A 2.4 mm signal cable has to cross between two electronics boxes on top of a nutrunner, out of reach of oil. Design the duct that covers it.

The boxes' facing walls are 53 apart. Each has a round port, 10.6 in diameter and 1.8 deep, centred 42.3 above the spindle axis. An 8 × 1 O-ring lies at the bottom of each port. The steel bodies beneath have a crown of radius 36 about the spindle axis. The boxes' lids are 22.5 wide and crowned at radius 52.5 about that axis; nothing should stand above them.

At assembly the rear box is already in place, and the front one slides rearward to close the gap. The duct carries no load beyond a knock from a hand tool. Quantity: 300 a year.

Because the front box closes on the duct, the two boxes can hold it against all but turning, and it needs no screws. Each end has a spigot 10.45 in diameter and 1.1 long, of which 1.0 enters the port. In a port 1.8 deep this leaves 0.8 for the 1 mm cord, a squeeze of a fifth. The body is 52.8 long, so 0.1 is free at each wall and the O-rings set the fit.

It is milled from 6061-T6, standing on end, so that the whole outline and a spigot come from one side. Anodising protects it.

A 7 mm bore runs straight through and leaves the spigots 1.7 of wall. The underside is hollowed to a radius of 36.3 about the spindle axis, clear of the steel crown by 0.3. The body is 18 wide, and its top has a radius of 52.2 about the same axis, 0.3 under the lids, with edges rounded to 2.

The round spigots don't keep the duct from turning. With a flat underside and a top level with the lids, a knock that overcomes the O-rings' friction can roll it 7° before the underside meets the crown, and a top edge then stands 0.65 above the lids. The hollow brings the lower edges 1.1 down over the crown's sides, where they stop the roll at 2°, the spigots' play in the ports included. That lifts a top edge by 0.28, which the 0.3 under the lids takes up.

The part in build123d (millimetres):

```python
"""Bridge duct. y runs up from the top of its hollow underside, 36.3 above the spindle axis, and z rearward from the front box's wall."""

from math import radians, tan
from typing import NamedTuple
from build123d import *

class Turned(NamedTuple):
    """Outside and inside as (diameter, z) with z rising; a third number is a chamfer, or a radius if negative."""
    outside: list
    inside: list = []


class Holes(NamedTuple):
    """Equal holes, entered at points along a way. kind: drill, flat, bore, ream or tap; eased: with a lead-in."""
    points: list
    way: tuple
    d: float
    depth: float
    kind: str = "drill"
    pitch: float = 0
    eased: bool = False

    @property
    def lead(self):
        return self.pitch or PITCH[self.d]

    @property
    def pilot(self):
        """Diameter and depth of the drill that goes first."""
        if self.kind == "tap":
            return round(self.d - self.lead, 1 if self.d > 3 else 2), self.depth + 1.6 * self.lead
        if self.kind == "ream":
            return round(self.d - 0.2, 1), self.depth + 0.6
        return self.d, self.depth


def point(d):
    """The length of a drill's point."""
    return d / 2 / tan(radians(DRILL_POINT / 2))


REAR = (0, 0, 1)
PITCH = {2: 0.4, 2.5: 0.45, 3: 0.5, 4: 0.7, 6: 1, 8: 1.25}
DRILL_POINT = 140
ADAPTER_L = 45
TRANSDUCER_L = 57
KEEL_CROWN = 36
DUCT_W = 18
EDGE_R = 2.5
LOW_CROWN = 52.5
LOW_DECK = KEEL_CROWN + 0.3
BRIDGE_RING = (8, 1)
BOX_L = 49
PORT_H = 42.3
PORT_SEAT_D = 10.6
PORT_SEAT_DEPTH = 1.8
BRIDGE_L = ADAPTER_L + TRANSDUCER_L - BOX_L
BRIDGE_CROWN = LOW_CROWN - 0.3  # under the lids by what a top edge rises when the duct rolls
BRIDGE_BORE = 7
BRIDGE_SPIGOT, BRIDGE_PROUD = PORT_SEAT_D - 0.15, PORT_SEAT_DEPTH - 0.8 * BRIDGE_RING[1]  # each spigot presses an O-ring into its seat
BRIDGE_HOLE = Holes([(0, PORT_H - LOW_DECK, -BRIDGE_PROUD)], REAR, BRIDGE_BORE, BRIDGE_L + 2 * BRIDGE_PROUD + 0.5)


def half_section(shape):
    """Half the section of a turned piece, in the plane XZ."""
    inside = shape.inside or [(0, shape.outside[0][1]), (0, shape.outside[-1][1])]
    corners = [(Vector(d / 2, z), *edge) for d, z, *edge in [*shape.outside, *reversed(inside)]]
    points, rounds = [], []
    for k, (here, *edge) in enumerate(corners):
        if edge and edge[0] > 0:
            points += [here + (corners[j % len(corners)][0] - here).normalized() * edge[0] for j in (k - 1, k + 1)]
        else:
            points.append(here)
            rounds += [(here, -radius) for radius in edge]
    while points[-1].X == 0 and points[-2].X == 0 and points[-3].X == 0:
        del points[-2]
    with BuildSketch(Plane.XZ) as section:
        with BuildLine():
            Polyline(points, close=True)
        make_face()
        for corner, radius in rounds:
            fillet(section.vertices().sort_by_distance(corner)[0], radius)
    return section.sketch


def drill(*sets):
    """Sinks each set of holes; a thread stands at its major diameter, and a bored seat or an eased hole has a lead-in."""
    for holes in sets:
        core, deep = holes.pilot
        wall = [(holes.d, 0), (holes.d, holes.depth)]
        if holes.kind == "bore" or holes.eased:
            wall[:1] = [(holes.d + 0.6, 0), (holes.d, 0.3)]
        if holes.kind in ("tap", "ream"):
            wall += [(core, holes.depth), (core, deep)]
        if holes.kind in ("tap", "ream", "drill"):
            wall.append((0.1, deep + point(core - 0.1)))
        with BuildPart(mode=Mode.PRIVATE) as cutter:
            revolve(half_section(Turned(wall)), Axis.Z)
        with Locations([Plane(mouth, z_dir=holes.way) for mouth in holes.points]):
            add(cutter.part, mode=Mode.SUBTRACT)


def crowned(width, top, radius, bottom=0, edge=EDGE_R):
    """The section of a duct, cover or lid."""
    with BuildSketch() as section:
        with Locations((0, top - radius)):
            Circle(radius)
        with Locations((0, bottom)):
            Rectangle(width, top - bottom + 1, align=(Align.CENTER, Align.MIN), mode=Mode.INTERSECT)
        if edge:
            fillet(section.vertices().sort_by(Axis.Y)[-2:], edge)
    return section.sketch


def bridge_section():
    """Hollow below, so that its lower edges meet the steel crown before it rolls far."""
    with BuildSketch() as section:
        add(crowned(DUCT_W, BRIDGE_CROWN - LOW_DECK, BRIDGE_CROWN, bottom=-2, edge=2))
        with Locations((0, -LOW_DECK)):
            Circle(LOW_DECK, mode=Mode.SUBTRACT)
    return section.sketch


with BuildPart() as duct:
    extrude(Pos(0, 0, 0.1) * bridge_section(), BRIDGE_L - 0.2, dir=REAR)
    with BuildSketch(Plane.XY.offset(-BRIDGE_PROUD)):
        with Locations(BRIDGE_HOLE.points[0][:2]):
            Circle(BRIDGE_SPIGOT / 2)
    extrude(amount=BRIDGE_L + 2 * BRIDGE_PROUD)
    drill(BRIDGE_HOLE)

result = duct.part
```
